Rings of sliders inside a hollow puzzle must not drift, and one part has to key all six. Datum: the puzzle's middle, z through one corner.

Three sliders sit 20.9° from z, 120° apart. Each has a conical stud, 7.8 mm across at radius 32, tapering 22° a side to radius 29.2. Tie these together; that holds three rings. Further out in each of the three directions, 54.7° from z and turned 22.2° about z to either side, stand two like studs of another ring. Fit between them with little play.

Those outer studs also sweep past on circles, 58.3° from three turning axes. The axes lie 100.8° from z, opposite the three directions. Leave 0.2 mm.

Screws with 3.2 mm heads are driven from the middle and need a way through: at 52.6° in each direction, at 37.4° turned 15.5° about z to either side, at 10.8° midway between the directions, and through all nine studs, the three to be tied and the six further out. Feet and screw heads sink to radius 31.5. Keep a 50 mm ball free. We need 10,000 a year, moulded without slides.

The free ball and the sinking screw heads leave a thin spherical layer, so the part is a shell from radius 28.2 to 31.2 with three lobes. I injection mould it in PC, because the cement that holds the studs works well on it.

Each lobe starts as an arm 5.6 mm wide and swells into an eye round its stud. The eye has the stud's own taper, with 0.05 mm a side, so the three sliders are centred before the cement sets.

Beyond the eye the lobe widens to 15.6 mm and ends 55° from z, between the two outer studs. I then cut away the paths that those studs sweep, 0.2 mm wider a side than the stud. The edges that remain both let the studs pass and stop their ring from drifting.

A 6.4 mm notch at the lobe's end lets the screw at 52.6° and its driver through. The other screws pass beside the narrow arms, through the open eyes and through the paths cut for the outer studs, with at least 0.2 mm to spare.

The outline releases toward one mould half, the eyes toward the other. The gate is on the hub.

The model, in OpenSCAD:

```openscad
// Anchor. Ties three rings to one corner by its eyes, and keys the other three by its forks.

$fn = 96;
FINE = 240;  // for the large radii about the puzzle's middle
eps = 0.01;

// The puzzle is a dodecahedron; angles from a face's axis
NEXT_FACE = atan(2);
CROSSING = NEXT_FACE / 2;  // to an edge's midpoint, where two cuts cross
CUT = 90 - NEXT_FACE;  // to a cut
CORNER = atan(tan(CROSSING) / cos(36));
// from a corner's own axis
CORNER_LEAN = CORNER - CUT;
CORNER_TIP = 90 - CORNER - CROSSING;
PLAY = 0.2;  // running gap
FIT = 0.1;  // gap at cemented seats
DRAFT = 0.5;
ROOM = 62;  // reaches past every piece
CAVITY = 32;
STUD_D = 7.8;
STUD_TAPER = 22;
// clear of feet and screw heads that have sunk by all their play
ANCHOR_UNDER = 28.2;
ANCHOR_TOP = CAVITY - 4 * PLAY;
ARM = 5.6;
ARM_ROUND = 1;
EYE = 12.4;
EYE_LENGTH = 9.6;
FORK = 15.6;
NOTCH_D = 6.4;
FORK_FROM = 19.8;  // it begins so far from the axis
FORK_END = 55;  // and ends at this angle

eye_x = (EYE - EYE_LENGTH) / 2;
eye_y = -(ANCHOR_UNDER + ANCHOR_TOP) / 2 * sin(CORNER_TIP);

// the lobe's outline narrows from its top to its foot
foot = ANCHOR_UNDER / 3;
height = ANCHOR_TOP - foot;
inset = height * tan(DRAFT);

// centres of the rounds between arm, eye and fork
round_x = ARM / 2 + ARM_ROUND;
round_eye = sqrt(pow(EYE_LENGTH / 2 + ARM_ROUND, 2) - pow(round_x - eye_x, 2));
round_fork = ARM_ROUND - FORK_FROM;

// A sphere about the puzzle's middle.
module ball(radius) {
    sphere(r = radius, $fn = FINE);
}

// A drafted rectangle, centred on y.
module bar(width, length, y) {
    translate([0, y, ANCHOR_TOP])
        mirror([0, 0, 1])
            linear_extrude(height = height,
                           scale = [1 - 2 * inset / width, 1 - 2 * inset / length])
                square([width, length], center = true);
}

// Fills an inner corner, rounded about the first point of its outline.
module web(outline) {
    difference() {
        translate([0, 0, foot])
            linear_extrude(height = height)
                polygon(outline);
        translate([outline[0][0], outline[0][1], foot - eps])
            cylinder(h = height + 2 * eps, r1 = ARM_ROUND + inset, r2 = ARM_ROUND);
    }
}

module plan() {
    // the three arms overlap at the hub
    bar(ARM, ANCHOR_TOP, ARM / 4 - ANCHOR_TOP / 2);

    // the eye's round ends meet within the arm
    hull()
        for (x = [-eye_x, eye_x])
            translate([x, eye_y, foot])
                cylinder(h = height, r1 = EYE_LENGTH / 2 - inset, r2 = EYE_LENGTH / 2);

    bar(FORK, ANCHOR_TOP - FORK_FROM, -(FORK_FROM + ANCHOR_TOP) / 2);

    for (side = [0, 1])
        mirror([side, 0, 0]) {
            for (y = [eye_y - round_eye, eye_y + round_eye])
                web([[round_x, y], [eye_x, y], [eye_x, eye_y]]);
            web([
                [round_x, round_fork],
                [round_x - 2 * ARM_ROUND, round_fork],
                [round_x - 2 * ARM_ROUND, round_fork - 2 * ARM_ROUND],
                [round_x, round_fork - 2 * ARM_ROUND]
            ]);
        }
}

module above() {
    rotate([FORK_END - 90, 0, 0])
        translate([-ROOM, -ROOM, 0])
            cube([2 * ROOM, 2 * ROOM, ROOM]);
}

module notch() {
    rotate([FORK_END, 0, 0])
        cylinder(h = ROOM, d = NOTCH_D);
}

module stud() {
    length = CAVITY - ANCHOR_UNDER + 1;
    radius = (STUD_D + FIT) / 2;
    translate([0, 0, ANCHOR_UNDER - 1])
        cylinder(h = length, r1 = radius - length * tan(STUD_TAPER), r2 = radius);
}

module lobe() {
    difference() {
        intersection() {
            plan();
            above();
        }
        notch();  // lets a screw and its driver pass
        rotate([CORNER_TIP, 0, 0])
            stud();
    }
}

// swept by the studs of a turning half
base = STUD_D / 2 + PLAY;
tip = base - (CAVITY - ANCHOR_UNDER + 1) * tan(STUD_TAPER);

module path() {
    rotate([90 - CORNER_LEAN, 0, 0])
        rotate_extrude($fn = FINE)
            rotate(90 - CROSSING)
                polygon([
                    [-base, -CAVITY],
                    [base, -CAVITY],
                    [tip, 1 - ANCHOR_UNDER],
                    [-tip, 1 - ANCHOR_UNDER]
                ]);
}

module anchor() {
    difference() {
        intersection() {
            union()
                for (angle = [0, 120, 240])
                    rotate(angle)
                        lobe();
            ball(ANCHOR_TOP);
        }
        ball(ANCHOR_UNDER);
        for (angle = [0, 120, 240])
            rotate(angle)
                path();
    }
}

anchor();
```
